- Job: hold the bearings of two bevel pinions side by side in a crawler's motor bay.
- Datum: midway between the pinion axes, at the rear face where the motor plate bolts on. Axes lie 19 mm left and right and point forward.
- Each pinion has two bearings, 17 x 30 x 7 mm. Their front faces lie 29 and 10 mm ahead of the datum. A circlip behind the rear one needs 3 mm.
- Bay: 78 mm wide, roof 30 mm above the axes, open below. The roof has M5 threads on the centreline, 16 and 43 mm ahead.
- Motor plate: M4 screws 15 mm above and below centre; 4 mm dowels 34 mm to each side, 17 mm down.
- Cables pass along the roof on both sides.
- Load: 1.2 kN up or down at each pinion's teeth, 6.6 mm ahead of the front bearing.
- Dry gas. 150 a year.

Bevel gears run well only if both bearings of a pinion share one axis, so a single block holds all four. It is milled from 6061-T6, which can stay bare in dry gas.

The block is 29 mm long, with 30 mm seats: 7 mm deep in front, and 10 mm behind to make room for the circlip. Between them the bore narrows to 26 mm, which gives both bearings a shoulder. The front bearing carries 1.2 × 29.1 / 19 = 1.8 kN from the tooth force.

The bay opens only downward, so the M5 screws go up from below. The rear one needs a 9 mm access hole between the two bores. It passes where they are 26 mm across, and 1.5 mm of wall remains on each side. The front one sits in a tongue 12 mm wide and 11 mm thick that reaches forward along the roof.

Two notches, 26 mm wide and 12 mm deep, let the cables through. Width is 77.8 mm, for 0.1 mm play at each wall.

The part in CadQuery (millimetres):

```python
"""Motor mount. z runs forward from its back, y up."""

import cadquery as cq

SIDES = (1, -1)
PITCH = {1.6: 0.35, 2: 0.4, 2.5: 0.45, 3: 0.5, 4: 0.7, 5: 0.8, 6: 1, 8: 1.25}  # ISO 261 coarse
CLEAR = {1.6: 1.8, 2: 2.4, 2.5: 2.9, 3: 3.4, 4: 4.5, 5: 5.5, 6: 6.6, 8: 9}  # ISO 273 medium
LEAD_IN = 0.5
MOTOR_BAY_X = 39
MOTOR_BAY_ROOF = 30
BEVEL_BEARING = (17, 30, 7, 21.2)  # 6903, beside each bevel gear: 2 kN at peak torque against a static rating of 2.55
DOWEL = (4, 10)
MOUNT_FRONT, MOUNT_Y, MOUNT_FOOT, MOUNT_TONGUE, MOUNT_SCREWS, CLIP_ROOM = 27, 56, -22, 11, (13, 40), 3
MOUNT_L = MOUNT_Y - MOUNT_FRONT
MOTOR_PLATE_SCREWS = [(0, -15), (0, 15)]
MOTOR_PLATE_DOWELS = [(-34, -17), (34, -17)]
MOTOR_X = 19


def bored(places, d, depth):
    return cq.Workplane("XY").pushPoints(places).circle(d / 2).extrude(depth)


def reamed(places, d, depth):
    """Blind holes for dowels; the drill runs on past the reamer."""
    return bored(places, d, depth).union(bored(places, d - 0.2, depth + 1.1))


def tapped(places, d, depth):
    """Blind threads; the core hole runs two pitches further."""
    pitch = PITCH[d]
    core = round(d - pitch + 0.001, 1 if d > 3 else 2)
    return bored(places, d, depth).union(bored(places, core, depth + 2 * pitch))


def bearing_bore():
    """A bore with a bearing seat at each end, each with a lead-in."""
    r, seat = 26 / 2, BEVEL_BEARING[1] / 2
    back, front = BEVEL_BEARING[2] + CLIP_ROOM, MOUNT_L - BEVEL_BEARING[2]
    return (
        cq.Workplane("XZ")
        .polyline([
            (0, 0), (seat + LEAD_IN, 0), (seat, LEAD_IN), (seat, back), (r, back),
            (r, front), (seat, front), (seat, MOUNT_L - LEAD_IN), (seat + LEAD_IN, MOUNT_L), (0, MOUNT_L),
        ])
        .close()
        .revolve(360, (0, 0, 0), (0, 1, 0))
    )


def mount_plate():
    """It has two notches for the cables."""
    half, roof = MOTOR_BAY_X - 0.1, MOTOR_BAY_ROOF
    plate = (
        cq.Workplane("XY", origin=(0, MOUNT_FOOT, 0))
        .box(2 * half, roof - MOUNT_FOOT, MOUNT_L, centered=(True, False, False))
        .edges("|Z and <Y")
        .fillet(3)
    )
    notch = (
        cq.Workplane("XY", origin=(0, 18, 0))
        .box(32 - 6, roof - 18, MOUNT_L, centered=(True, False, False))
        .edges("|Z and <Y")
        .fillet(3.5)
    )
    for s in SIDES:
        plate = plate.cut(notch.translate((s * (32 + 6) / 2, 0, 0)))
    return plate


roof = MOTOR_BAY_ROOF
tongue = cq.Workplane("XY", origin=(0, roof - MOUNT_TONGUE, 0)).box(
    12, MOUNT_TONGUE, MOUNT_Y - MOUNT_SCREWS[0] + 7, centered=(True, False, False)
)
mount = mount_plate().union(tongue)
for s in SIDES:
    mount = mount.cut(bearing_bore().translate((s * MOTOR_X, 0, 0)))
mount = mount.cut(tapped(MOTOR_PLATE_SCREWS, 4, 7.5))
mount = mount.cut(reamed(MOTOR_PLATE_DOWELS, DOWEL[0], DOWEL[1] / 2))

# Clearance holes through the tongue, and room for the heads from there out through the foot
screws = cq.Workplane("XZ", origin=(0, roof - MOUNT_TONGUE, 0)).pushPoints([(0, MOUNT_Y - y) for y in MOUNT_SCREWS])
mount = mount.cut(screws.circle(CLEAR[5] / 2).extrude(-MOUNT_TONGUE))
mount = mount.cut(screws.circle(9 / 2).extrude(roof - MOUNT_FOOT))

result = mount
```
